When our antenna is packed, its six legs must not fall open. A ring slides down inside the bundle, away from the hinges, and its lip should catch something on each leg. That something is your part.

Measure along the leg from its hinge pin. The leg is an 8 mm aluminium tube with a 1 mm wall, reachable only from outside. With the ring fully down, the lip's edge is at 182.1 mm, and its catching face is 1.9 mm off the tube, on the side that faces the antenna's axis. The lip is 1 mm thick at its edge, and its inner face slopes at 25° to the axis. It arrives with some error, so the catch should draw the leg in.

A snag at the leg's tip puts 16 N on the catch, away from the tube. Rain and mud are normal. 1,200 a year.

A small tongue that points toward the hinge lets the lip slide in between it and the tube. It is laser-cut from 1.2 mm stainless 304, 6 mm wide, and bent once.

The bend is 25°, close to the slope of the lip, so the two slide on each other and draw the leg in. The tongue is 7.5 mm long after a 1.5 mm bend. With the bend starting at 187.3 mm it reaches nearly 3 mm past the lip's edge, with 0.3 mm of play.

The tube can't be reached from inside, so a 17 mm foot lies along it with two 2.5 mm holes for blind rivets, 5 and 12.5 mm behind the bend. The first hole is the weak section: 16 N on a 10 mm lever over 0.84 mm³ is about 190 MPa, and the slope of the lip adds a little. That is close to yield for soft sheet, though the rivet's head supports the strip there.

CAD program (FreeCAD, mm):

```python
"""Leg hook. Its tongue points up the leg, and the ring's lip draws it in.

The bend starts at x = 0, which is 187.3 mm from the hinge pin; x runs toward the pin, and the foot lies on the tube at z = 0.
"""

import FreeCAD as App
import Part
from FreeCAD import Vector

hook_t, hook_w, hook_bend, hook_corner = 1.2, 6, 1.5, 1
hook_angle, hook_len, hook_foot = 25, 7.5, 17
rivet_at = (5, 12.5)  # behind the bend
rivet_hole = 2.5


def round_end(plate, x, t, corner):
    """Round the two upright corners at x of a plate on z = 0."""
    edges = [e for e in plate.Edges
             if abs(e.CenterOfMass.x - x) < 1e-6 and abs(e.CenterOfMass.z - t / 2) < 1e-6]
    return plate.makeFillet(corner, edges)


def flange(width, t, radius, angle, length, corner):
    """A bend that starts at x = 0 in a sheet on z = 0, and the leg after it; a positive angle bends up."""
    centre_z, sense = (t + radius, -1) if angle > 0 else (-radius, 1)
    centre, axis = Vector(0, 0, centre_z), Vector(0, sense, 0)
    section = Part.Face(Part.makePolygon([
        Vector(0, -width / 2, 0),
        Vector(0, width / 2, 0),
        Vector(0, width / 2, t),
        Vector(0, -width / 2, t),
        Vector(0, -width / 2, 0),
    ]))
    bent = section.revolve(centre, axis, abs(angle))
    leg = round_end(Part.makeBox(length, width, t, Vector(0, -width / 2, 0)), length, t, corner)
    leg.rotate(centre, axis, abs(angle))
    return bent.fuse(leg)


def strip(width, t, x0, x1, corner, hole_d, hole_xs):
    """A strip with its end at x0 rounded, and holes on its middle line."""
    plate = round_end(Part.makeBox(x1 - x0, width, t, Vector(x0, -width / 2, 0)), x0, t, corner)
    holes = [Part.makeCylinder(hole_d / 2, t + 2, Vector(x, 0, -1)) for x in hole_xs]
    return plate.cut(holes)


hook = strip(hook_w, hook_t, -hook_foot, 0, hook_corner, rivet_hole, [-at for at in rivet_at])
hook = hook.fuse(flange(hook_w, hook_t, hook_bend, hook_angle, hook_len, hook_corner)).removeSplitter()

result = hook
Part.show(result)
```
